The left and right sub-crawlers of a tracked robot must swing as one. This part joins them and takes the push of two stop arms. Distances are from the robot's middle plane.

- At each end a U-shaped bracket opens toward the middle. Its slot is 15.2 mm high and runs from 82 to 140 mm. M4 bolts cross it at 88 and 99 mm.
- The stop arms are 5 mm plates, centred 48 mm either side of the middle, each with an eye 15.5 mm square. The part is slid in from the side through both eyes.
- The pivot line is 80 mm away. Up to 44 N m acts about it, and one sub-crawler may have to take it all.
- Stones and grit strike it.
- Yearly need: 20.

Slot and eyes both suit a 15 mm square bar, which is a stock size and needs no machining on its sides. It is sawn from 6061-T6, drilled and tumbled.

The load is 44 / 0.08 = 550 N. As the harshest case I let one end's bolts take all of it, with the bar held only at the far arm. At the inner bolt that gives 550 N x 136 mm = 75 N m. The bolt's hole leaves a section modulus of (15 - 4.5) x 15² / 6 = 394 mm³, so the stress is 190 MPa, about 70% of what the alloy yields at.

The length is 210 mm, so the bar ends 6 mm beyond the outer bolts. It stops 35 mm short of the slot's bottom, and more length there would carry nothing. Four 4.5 mm holes pass the M4 bolts, two at each end, so the bar can't turn in its bracket.

The part in build123d (millimetres):

```python
"""Crossbar."""

from build123d import *

CLEAR = {2: 2.4, 2.5: 2.9, 3: 3.4, 4: 4.5, 5: 5.5, 6: 6.6}
BAR = 15
BAR_L = 210
BAR_BOLTS = (88, 99)
DOWN = (Align.CENTER, Align.CENTER, Align.MAX)


def top(z):
    return Plane.XY.offset(z)


def holes(face, points, d, depth, sink=0, counterbore=None):
    """Holes into the face that lies on this plane, with a 90 degree countersink or a counterbore (diameter, depth)."""
    with Locations(*[face.location * Pos(*p) for p in points]):
        Cylinder(d / 2, depth, align=DOWN, mode=Mode.SUBTRACT)
        if sink:
            Cone(d / 2, sink / 2, (sink - d) / 2, align=DOWN, mode=Mode.SUBTRACT)
        if counterbore:
            Cylinder(counterbore[0] / 2, counterbore[1], align=DOWN, mode=Mode.SUBTRACT)


with BuildPart() as bar:
    Box(BAR_L, BAR, BAR)
    holes(top(BAR / 2), [(end * x, 0) for end in (1, -1) for x in BAR_BOLTS], CLEAR[4], BAR)

result = bar.part
```
